A cabinet holds two 18 kg battery trays. Standing, this part is the shelf under the upper one. Lying flat, it is upright between them and must hold up the middle of the thin floor, with about 180 N. Datum: middle of the front opening; x across the thickness, y rearward, shelf plane at z 0.

- Floor sheet: inner face at x 41.3.
- Front rail, a channel open toward the trays: y 2.2 to 34.2, flange edges at x -29.7, inside of its web at x -40. Its rear flange has a slot 1.5 wide, 2.5 deep.
- Bulkhead: front face at y 505; a flange at x -31 runs forward to y 476.2, with a slot 1.5 wide, 3 deep. A 3 mm jig pin passes through it at x 5.8, z -8.
- Front plate: y 0 to 1.2, removable, with a slot 30.4 x 2.4 centred at x 5.8. Its lip runs back along the floor to y 8.

Each tray needs 210 of the 212.6 mm to the wall. 4,000 a year.

On edge, even thin sheet is a deep beam: 1.2 mm by 71 high gives I = 1.2 x 71³ / 12 = 36,000 mm4. So 1.2 mm galvanised steel is enough, and it leaves 212 mm for each tray. It is laser cut, because its edge has to find several slots, then folded.

A 14 mm flange along the floor is spot welded there and lifts it. The opposite edge would be free under the upper tray, so it carries a 24 mm flange as a stiffener. A short piece of the same flange sits inside the rail and is welded to its web.

The edge drops 2.5 mm into the slots of rail and bulkhead, which set it straight and carry it when the cabinet stands. A rear flange, 60 wide, is welded to the bulkhead, with a 3 mm hole for the jig pin.

At the front a 30 mm tongue passes through the plate's slot, so the plate helps to carry the floor. The tongue tapers by 2.5 mm a side to find the slot.

The model, in CadQuery:

```python
"""Divider."""

from math import sqrt
import cadquery as cq

X, Y, Z = cq.Vector(1, 0, 0), cq.Vector(0, 1, 0), cq.Vector(0, 0, 1)
WIDTH = 85
THICK, THIN, RAIL_T = 1.2, 1.0, 1.5  # sheet gauges
FLOOR_X, ROOF_X = WIDTH / 2 - THICK, THIN - WIDTH / 2  # inner faces of pan and cover
LAP = 14
LIP = 8
WIDE_LAP = 24
RAIL_Y = THICK + THIN
RAIL_DEPTH = 32
TONGUE = (30, 8)
TONGUE_TAPER = 2.5
KEY = 2.5
JIG_D, JIG_Z = 3, -8  # a pin through bulkhead and divider sets it square for welding
BLOCK_W = 65
BLOCK_L = 151
PLAY, GUIDE_PLAY = 0.5, 1.5  # blocks 1 wider and higher still fit
FOAM_SET = 5.5
ROW_END, END_BAY = FOAM_SET + 3 * BLOCK_L, 30.5  # fuse and plug are wired in the bay behind the rows
TRAY_L = ROW_END + END_BAY
LID_X, BED_X = -BLOCK_W / 2 - PLAY, BLOCK_W / 2 + PLAY  # inner faces of lid and tray
BEAD_H = 1.5
TRAY_X, TRAY_Y = FLOOR_X - BEAD_H - THIN - BED_X, 11
BULKHEAD_Y = TRAY_Y + TRAY_L + 5
WIRE_SHELF = 30
GUIDE_X = TRAY_X + LID_X - THIN - GUIDE_PLAY
GUIDE_Y = (RAIL_Y + RAIL_DEPTH + 2, BULKHEAD_Y - WIRE_SHELF - 2)


def across(size, middle=0):
    return middle - size / 2, middle + size / 2


def slab(xs, ys, zs):
    """A box between limits."""
    size = [b - a for a, b in (xs, ys, zs)]
    return cq.Workplane("XY").box(*size, centered=False).translate((xs[0], ys[0], zs[0]))


def flange(heel, back, up, width, height, t):
    """A bend of inner radius t, and its flange. heel: the middle of the outer corner; back: toward the parent face."""
    start = 2 * t  # from the heel to where the flat begins
    inner, outer = start - t / sqrt(2), start - 2 * t / sqrt(2)  # middles of the arcs
    return (
        cq.Workplane(cq.Plane(heel, back, back.cross(up)))
        .moveTo(0, start)
        .lineTo(0, height)
        .lineTo(t, height)
        .lineTo(t, start)
        .threePointArc((inner, inner), (start, t))
        .lineTo(start, 0)
        .threePointArc((outer, outer), (0, start))
        .close()
        .extrude(width / 2, both=True)
    )


bend, top, front, rail = 2 * THICK, ROOF_X + RAIL_T, THICK + PLAY, RAIL_Y + RAIL_DEPTH / 2
(left, right), foot = across(TONGUE[0], TRAY_X), (LIP + 2, BULKHEAD_Y - bend)

divider = slab((GUIDE_X, FLOOR_X - bend), (front, foot[1]), across(THICK))  # the rail's flanges bear on its edge
divider = divider.union(
    slab((GUIDE_X - KEY, 0), (rail, BULKHEAD_Y + THICK - WIRE_SHELF + KEY), across(THICK))
)
for ys in (across(RAIL_DEPTH - 4 * bend, rail), GUIDE_Y):
    divider = divider.union(slab((top + bend, 0), ys, across(THICK))).union(
        flange((top, sum(ys) / 2, -THICK / 2), X, Z, ys[1] - ys[0], WIDE_LAP, THICK)
    )
divider = divider.union(
    flange((FLOOR_X, sum(foot) / 2, -THICK / 2), -X, Z, foot[1] - foot[0], LAP, THICK)
).union(
    flange((TRAY_X, BULKHEAD_Y, THICK / 2), -Y, -Z, 60, LAP, THICK)
)

tongue = (
    cq.Workplane("XY")
    .polyline([
        (left, front),
        (left, -1),
        (left + TONGUE_TAPER, -TONGUE[1]),
        (right - TONGUE_TAPER, -TONGUE[1]),
        (right, -1),
        (right, front),
    ])
    .close()
    .extrude(THICK / 2, both=True)
)
jig_hole = (
    cq.Workplane("XZ", origin=(TRAY_X, BULKHEAD_Y, JIG_Z))
    .circle(JIG_D / 2)
    .extrude(THICK)
)

result = divider.union(tongue).cut(jig_hole)
```
